Lid wanted for the wiring opening in a robot's forearm. The forearm is a curved, painted casting, and the lid should carry on its surface without a step; take the outer skin from the casting's surface data.

Datum: the recess's lower end, measured along a line at 45° to the arm's axis. Seen square to that line, the recess is 157 mm long and 30 mm wide, with 12 mm corners. Along the centre line its floor follows the skin, 5.5 mm below it. Across, the floor is flat while the skin curves away, so on the long sides the recess is only about 1.6 mm deep at its shallowest. Two M2.5 threads stand square to the skin on the centre line; their axes meet the skin at 49 and 125 mm. Foam tape, 3 mm wide and 1.5 mm thick, runs round the openings on the floor and seals best at 1 mm.

No load but handling. Workshop dust, damp cloths. It comes off for service. 150 a year.

The outside is a free curve in two directions, and 150 a year would not repay a mould. Powder-printed PA12 follows the skin at no extra cost; it is tumbled and painted to match the casting.

The lid fills the recess with a gap of 0.8 mm all round, which takes up casting tolerance and paint. Along the centre line it is 4.5 mm thick, so it lies flush with 1 mm left for the tape. Its underside is flat across, like the floor, so it thins to about 1.1 mm at the long edges. The thick middle keeps it stiff between only two screws.

Under each screw a Ø4.6 pad reaches down that last millimetre to the floor. The screw then tightens against a solid stop, and the tape is always squeezed from 1.5 to 1 mm, however hard someone turns. The heads sit in pockets 1.5 mm deep, so an M2.5 button head, 1.4 mm high, doesn't stand out of the skin.

The model, in build123d:

```python
"""Forearm cover. The origin lies where the elbow's axis J3 crosses the arm's axis J4; z runs up J4, and x toward the forearm's back.
The brief's datum, the recess's lower end, lies 166 mm from the origin along the line at 45 degrees between +x and +z."""

import functools
import math
from collections import namedtuple
from dataclasses import dataclass
from build123d import *

FOREARM = 408
WRIST_STEP, J5_SEAM = 88, 45       # aside from J4
CLEAR = {2: 2.4, 2.5: 2.9, 3: 3.4, 4: 4.5, 5: 5.5, 6: 6.6, 8: 9}
HEAD = {2: 3.8, 2.5: 4.5, 3: 5.5, 4: 7, 5: 8.5, 6: 10}
SPOT = {2.5: 5, 3: 6, 4: 8, 6: 11}


def circle(pcd, angles):
    return [(pcd / 2 * math.cos(math.radians(a)), pcd / 2 * math.sin(math.radians(a))) for a in angles]


def spaced(count, first):
    return [first + k * 360 / count for k in range(count)]


@dataclass(eq=False)
class Drive:
    """One size of joint. Its z is the axis, 0 at the seam."""
    name: str
    gear_size: int
    ratio: int
    screw: float          # thread of the neck, spline and mounting screws
    dowel: tuple          # diameter, length
    flange: tuple         # diameter, thickness
    pilot_d: float        # spigot that centres the next link
    neck: tuple           # bolt circle, count, screw length
    output: tuple         # bolt circle, count, thread, screw length
    unit: tuple           # gear unit: diameter, length
    race: tuple           # inner ring of its crossed roller bearing: diameter, width
    spline: tuple         # circular spline: pitch diameter, width, pilot, bolt circle, screw length
    plate: tuple          # gear plate: diameter, thickness
    mount: tuple          # bolt circle, places, screw length
    cup: tuple            # motor cup: diameter, flange, bottom
    bulkhead_t: float
    stator: tuple         # diameter, bore, stack, end turns
    bearing: tuple        # number, bore, outside, width, land of the inner ring
    seal: tuple           # input seal: bore, outside
    shaft: tuple          # bore, rotor seat, depth of the flat
    circlip: tuple        # DIN 471: groove, thickness, radial width
    tube: tuple           # cable tube: diameter, bore
    tube_bearing: tuple   # number, bore, outside, width
    brake: tuple          # diameter, width, bolt circle, screw length, N m
    encoder_d: float
    board: tuple          # diameter, centre hole, pillar height
    phases: tuple         # the motor's cores: distance from the axis, pitch and diameter of their holes in the board, diameter of a core
    cup_screws: tuple     # where the first of the two lies, length
    wire_d: float
    rotor_recess: tuple = (0, 0)   # in both faces of the rotor, whose rim reaches out past its hub: diameter, depth
    plate_trough: float = 0        # how deep the gear plate's spigot is hollowed for the front end turns

    def __post_init__(self):
        self.z_race = -self.flange[1] + RACE_RECESS
        self.z_spline = self.z_race - self.unit[1]
        self.z_plate = self.z_spline - self.plate[1]
        self.z_bulkhead = self.z_plate - self.cup[1]
        self.z_seat = self.z_bulkhead - self.bulkhead_t
        self.z_stack = self.z_plate - CUP_PILOT + self.plate_trough - 0.5 - self.stator[3]
        self.z_collar = self.z_stack - self.stator[2] + self.rotor_recess[1]
        self.z_floor = self.z_stack - self.stator[2] - self.stator[3] - 1
        self.z_cup = self.z_floor - self.cup[2]
        self.z_brake = self.z_cup - self.brake[1]
        self.z_board = self.z_brake - self.board[2]
        self.z_seal = self.z_spline - SPLINE_PILOT - OIL_SEAL[1]
        self.z_front_bearing = self.z_seal - self.bearing[3]
        self.z_rear_bearing = self.z_cup + LIP + WAVE_SPRING
        self.z_circlip = self.z_spline + self.spline[1]
        self.z_shaft = (self.z_circlip + self.circlip[1] + 2, self.z_brake + self.tube_bearing[3] + 0.5)
        self.z_motor_ring = self.z_brake - RING_GAP
        self.z_output_ring = self.z_motor_ring - RING_T - 2 * RING_GAP - SENSOR_T
        self.end_d, self.tail_d, self.hub_d = self.bearing[1] - 1, self.tube_bearing[2] - 1, self.tube_bearing[2] + 5
        self.boss_d = self.bearing[2] + 3
        self.tube_seat = self.tube_bearing[1]
        self.neck_angles = spaced(self.neck[1], 180 / self.neck[1])
        self.notch_w = HEAD[self.screw] + 0.6
        self.neck_holes = circle(self.neck[0], self.neck_angles)
        self.neck_dowel = circle(self.neck[0], [720 / self.neck[1]])
        self.neck_thread = self.neck[2] - self.flange[1] + 1
        self.output_holes = circle(self.output[0], spaced(self.output[1], 180 / self.output[1]))
        self.spline_holes = circle(self.spline[3], spaced(self.mount[1], 90))
        step = 360 / self.mount[1]
        places = circle(self.mount[0], spaced(self.mount[1], (90 + step / 2) % step))
        self.mount_dowel, self.mount_holes = places[:1], places[1:]
        self.mount_spot = self.mount[0] - self.cup[0] + 0.9
        self.spline_sink = self.screw + 0.3
        self.cup_holes = circle(self.plate[0] - 5.5, spaced(2, self.cup_screws[0]))
        self.brake_holes = circle(self.brake[2], spaced(3, 30))
        self.pillar_holes = circle(self.brake[2], spaced(3, 60))
        self.lead_r, self.lead_hole = self.brake[2] / 2 - 0.5, self.phases[3] + 0.5
        self.lead_holes = circle(2 * self.lead_r, (BRIDGE - LEAD_SPREAD, BRIDGE, BRIDGE + LEAD_SPREAD))
        self.head_holes = [tuple(Vector(self.brake[2] / 2 - 1, y).rotate(Axis.Z, READ_HEAD))[:2] for y in (-4, 4)]


RACE_RECESS = 1
SPLINE_PILOT = 2
CUP_PILOT = 1.5
LIP = 1.2
WAVE_SPRING = 0.8
OIL_SEAL = (3, 3)                  # radial height at the output, and width
BRIDGE = 120
READ_HEAD = 225
LEAD_SPREAD = 15                   # degrees between the motor's cores
RING_T = 3
RING_GAP = 0.5
SENSOR_T = 1.5
SMALL_SCREW = 2.5
SMALL = Drive("Small", 14, 100, screw=2.5, dowel=(2.5, 8), flange=(68, 4.5), pilot_d=54, neck=(62, 6, 10), output=(30, 8, 3, 8),
              unit=(55, 29), race=(38, 9), spline=(35.6, 6, 40, 49, 14), plate=(62, 6.5), mount=(55, 6, 12), cup=(50, 2.5, 5), bulkhead_t=4.5,
              stator=(45, 27, 12, 3.5), bearing=(6802, 15, 24, 5, 17.9), seal=(17, 22), shaft=(11, 17.5, 0.6), circlip=(13.4, 1, 2.1),
              tube=(10, 7), tube_bearing=(679, 9, 14, 4.5), brake=(48, 10, 41, 12, 0.4), encoder_d=26, board=(49, 10, 12),
              phases=(20, 9, 1.15, 2.1), cup_screws=(15, 8), wire_d=1.8)
BAND_W = 16
SPIGOT_L = 15


@dataclass(eq=False)
class Housing:
    """A barrel along -z from the seam, with a neck toward +x that flows into it."""
    drive: Drive
    barrel: tuple         # diameter at the seam, at the rim, length
    wall: float
    neck: tuple           # diameter, distance from the seam, length from the barrel's axis
    blend: tuple          # how far it runs along the barrel toward seam and rim, and degrees round it
    on: Drive = None      # the drive whose flange carries the neck
    spigot: float = 0     # or the length of a spigot
    inset: float = 4      # of the cover's screws from the rim
    turn: float = 90      # where the first of them lies, from the neck
    hub: bool = False     # it holds no drive, and is screwed to a flange at its seam
    clock: float = 0      # how far that flange's holes are turned
    pry: float = None     # where its rim has a flat to prise the cover off at, from the neck

    def radius(self, z):
        front, rear, length = self.barrel
        return (front - (front - rear) * (0.25 * -z / length + 0.75 * (z / length) ** 2)) / 2

    @property
    def neck_plane(self):
        return Plane((self.neck[2], 0, -self.neck[1]), x_dir=(0, 0, -1), z_dir=(-1, 0, 0))

    @property
    def pry_place(self):
        return Rot(0, 0, self.pry) * Pos(self.barrel[1] / 2 - PRY_FLAT[0], 0)

    @property
    def cover_holes(self):
        return circle(self.barrel[1] - 2 * self.inset, spaced(COVER_SCREWS, self.turn))


COVER_SCREWS = 3
FOAM_GAP = 1
FOAM_STOP = 4.6
PRY_FLAT = (0.7, 3)                # depth and height
WRIST = Housing(SMALL, (75, 68, 91), 3.2, (67, WRIST_STEP - J5_SEAM, 43), (40, 43, 78), spigot=SPIGOT_L, pry=45)
COUPLING_TOP = 181
BAND_Z = FOREARM - WRIST.neck[2] - BAND_W
FOREARM_SKIN = [(COUPLING_TOP, -33, COUPLING_TOP, 33, 66), (190, -33, 182, 37, 66), (199, -30.5, 183.5, 42, 65), (210, -22.5, 185.5, 47, 63),
                (216.5, -9, 188, 52, 60), (218, 6, 191, 58, 57), (220, 23, 196, 65, 54), (226, 37, 205, 74.5, 52), (236, 46, 220, 84.5, 52),
                (251, 52, 240, 92, 52), (273, 55.5, 269, 95, 52), (297, 55.5, 296, 95, 52), (314, 55.5, 316, 95.5, 54),
                (325, 55, 327, 100, 57), (334, 55, 335, 110, 62), (340, 55, 340.5, 118.5, 65), (344, 55, 344, 121, 66), (BAND_Z, 55, BAND_Z, 121, 66)]
BACK_W = 30
BACK_T = 5.5
BACK_GAP = 0.8
BACK_SINK = 1.5
BACK_ENDS = (166, 323)             # along the line at 45 degrees that its outline is laid out on
BACK_SCREWS = (8, 12)
Via = namedtuple("Via", "r z")     # a point through which an arc runs between its neighbours


def broken(points):
    """A profile of (r, z) points; a third number chamfers that corner."""
    out = []
    for k, p in enumerate(points):
        if len(p) == 2:
            out.append(p)
            continue
        for q in (points[k - 1], points[(k + 1) % len(points)]):
            f = p[2] / math.dist(p[:2], q[:2])
            out.append((p[0] + (q[0] - p[0]) * f, p[1] + (q[1] - p[1]) * f))
    return out


def half_section(points):
    points = broken(points)
    ring = [(Vector(p[0], 0, p[1]), isinstance(p, Via)) for p in points + points[:1]]
    edges = []
    for k, ((a, a_via), (b, b_via)) in enumerate(zip(ring, ring[1:])):
        if b_via:
            edges.append(Edge.make_three_point_arc(a, b, ring[k + 2][0]))
        elif not a_via:
            edges.append(Edge.make_line(a, b))
    return Face(Wire(edges))


def hoop(points):
    return Wire([Edge.make_spline(points, periodic=True, parameters=list(range(len(points) + 1)))])


class Drilled(BasePartObject):
    """A hole from the current place along -z, as steps of (diameter, depth), that ends in a drill's point unless flat."""

    def __init__(self, *steps, flat=False, above=0.0, mode=Mode.SUBTRACT):
        points, top = [(0, above)], above
        for d, depth in steps:
            points += [(d / 2, top), (d / 2, -depth)]
            top = -depth
        points.append((0, top - (0 if flat else 0.3 * steps[-1][0])))
        super().__init__(Solid.revolve(half_section(points), 360, Axis.Z), mode=mode)


def forearm_loft(rows):
    hoops = []
    for z0, x0, z1, x1, width in rows:
        middle, half = Vector(x0 + x1, 0, z0 + z1) / 2, Vector(x1 - x0, 0, z1 - z0) / 2
        hoops.append(hoop([middle - half * c + Vector(0, width / 2 * s, 0) for c, s in circle(2, spaced(24, 0))]))
    return Solid.make_loft(hoops)


@functools.cache
def forearm_skin():
    return forearm_loft(FOREARM_SKIN)


def back_point(k, depth=0.0):
    """The place on the forearm's back at section k, so far under the skin, looking outward."""
    before, here, after = (Vector(r[3], 0, r[2]) for r in (FOREARM_SKIN[max(k - 1, 0)], FOREARM_SKIN[k], FOREARM_SKIN[k + 1]))
    along = ((after - here).normalized() + ((here - before).normalized() if k else Vector())).normalized()
    out = Vector(along.Z, 0, -along.X)
    return Plane(here - out * depth, x_dir=(0, 1, 0), z_dir=out)


BACK_PLANE = Plane((0, 0, 0), x_dir=(1, 0, 1), z_dir=(1, 0, -1))


def back_patch(depth, width, ends=BACK_ENDS, run_out=()):
    """What lies outside a floor so far under the forearm's back, within an outline with round ends."""
    line = [back_point(k, depth).origin for k in (1, 3, 5, *range(6, 16))]
    if run_out:
        line[0], line[-1] = (Vector(x, 0, z) for x, z in run_out)
    far = [line[-1] + Vector(40, 0, -40), line[0] + Vector(100, 0, -100)]
    with BuildPart() as patch:
        side = Face(Wire([Edge.make_spline(line), *Wire.make_polygon([line[-1], *far, line[0]], close=False).edges()]))
        extrude(side, amount=BACK_W, both=True)
        with BuildSketch(BACK_PLANE):
            with Locations((sum(ends) / 2, 0)):
                RectangleRounded(ends[1] - ends[0], width, 0.4 * width)
        extrude(amount=-FOREARM, mode=Mode.INTERSECT)
    return patch.part


with BuildPart() as part:
    add(forearm_skin())
    add(back_patch(BACK_T - FOAM_GAP, BACK_W - 2 * BACK_GAP, (BACK_ENDS[0] + BACK_GAP, BACK_ENDS[1] - BACK_GAP)), mode=Mode.INTERSECT)
    with Locations(*(back_point(k, BACK_T) for k in BACK_SCREWS)):
        Cylinder(FOAM_STOP / 2, 2 * FOAM_GAP, align=(Align.CENTER, Align.CENTER, Align.MIN))
    with Locations(*(back_point(k, BACK_SINK) for k in BACK_SCREWS)):
        Drilled((SPOT[SMALL_SCREW] + 0.2, 0), (CLEAR[SMALL_SCREW], BACK_T), flat=True, above=BACK_T)

result = part.part
```
